Please design the upper end plate of a grinding head's slide. It closes the slide's case and holds the air cylinder that presses the disc on the work.

Datum: the back face of the slide's bed, on its middle line.

- Bed: 12 thick. Its top edge has three M5 threads, 6 from the back, at 0 and ±70 across.
- Cylinder: 47 square, hung below the plate, centre 71 from the back, four M6 threads on a 32.5 square.
- Case: a sheet channel, 166 wide inside, with its front wall's inner face 101 from the back. M3 screws come through each side at 21, 52 and 83 from the back, 5 below the top edge, which stands 10 above the bed's.

The cylinder pushes up with 400 N at most. Nothing may stand above the case, where dust would gather round it. Quantity: 400 a year.

All the fixings lie in one flat piece, so this is a milled plate of 6061, 101 by 166 mm to fill the channel.

The thrust acts 65 mm from the bed's screws: 400 N × 65 mm = 26 Nm. Across the weakest line, through the three counterbores, a 10 mm plate sees about 11 MPa. The plate pries about the bed's back edge, so the three screws share 400 N × 71/6 = 4.7 kN, or 1.6 kN each, which M5 holds.

Sunk heads set the thickness. An M6 head is 6 high on 3.5 of metal, and an M5 head 5 high on 4.5, so both end 0.5 below the surface of a 10 mm plate. The same thickness takes the case's M3 threads in the middle of its edges.

The front corners are rounded to 2.5 to clear the channel's bends. Both faces are milled and the edges tapped in a jig. Tumbling and black anodising finish it.

CAD program (CadQuery, mm):

```python
"""Slide top. The bed's back face is at x = 185, its middle line at y = 0 and its top edge, on which the plate lies, at z = 220."""

import math
import cadquery as cq

PITCH = {3: 0.5, 4: 0.7, 5: 0.8, 6: 1, 8: 1.25, 10: 1.5, 12: 1.75, 14: 2, 16: 2}
CLEARANCE = {3: 3.4, 4: 4.5, 5: 5.5, 6: 6.6, 8: 9, 10: 11, 12: 13.5, 16: 17.5}
COUNTERBORE = {3: 6, 4: 8, 5: 9.5, 6: 11, 8: 14.5, 10: 17.5, 12: 20}
SLIDE_BACK, SLIDE_FRONT, SLIDE_HALF, SLIDE_TOP, SLIDE_SHEET, END_PLATE, BED = 185, 288, 85, 230, 2, 10, 197
SLIDE_INSIDE = SLIDE_HALF - SLIDE_SHEET
CYLINDER_X = 256
END_POINTS = [((SLIDE_BACK + BED) / 2, y) for y in (-70, 0, 70)]
SHELL_POINTS = [(x, SLIDE_TOP - END_PLATE / 2) for x in (206, 237, 268)]

SHELL_D, SHELL_LENGTH = 3, 8
thread_depth = math.ceil(SHELL_LENGTH - SLIDE_SHEET + 1.5 * PITCH[SHELL_D])
drill_depth = thread_depth + math.ceil(1.5 * PITCH[SHELL_D] + 0.1)

plate = (
    cq.Workplane("XY", origin=(SLIDE_BACK, -SLIDE_INSIDE, SLIDE_TOP - END_PLATE))
    .box(SLIDE_FRONT - SLIDE_SHEET - SLIDE_BACK, 2 * SLIDE_INSIDE, END_PLATE, centered=False)
    .edges("|Z and >X")
    .fillet(2.5)
)

# Clearance holes, counterbored down to the heads' seats.
plate = (
    plate.faces(">Z")
    .workplane(origin=(0, 0, SLIDE_TOP))
    .pushPoints(END_POINTS)
    .cboreHole(CLEARANCE[5], COUNTERBORE[5], END_PLATE - 4.5)
    .faces(">Z")
    .workplane(origin=(CYLINDER_X, 0, SLIDE_TOP))
    .rarray(32.5, 32.5, 2, 2)
    .cboreHole(CLEARANCE[6], COUNTERBORE[6], END_PLATE - 3.5)
)

# Tapped holes for the shell's bolts, in both sides.
side = cq.Workplane("XZ", origin=(0, SLIDE_INSIDE, 0)).pushPoints(SHELL_POINTS)
tapped = side.circle(SHELL_D / 2).extrude(thread_depth).union(
    cq.Workplane("XZ", origin=(0, SLIDE_INSIDE, 0))
    .pushPoints(SHELL_POINTS)
    .circle((SHELL_D - PITCH[SHELL_D]) / 2)
    .extrude(drill_depth)
)

result = plate.cut(tapped).cut(tapped.mirror("XZ"))
```
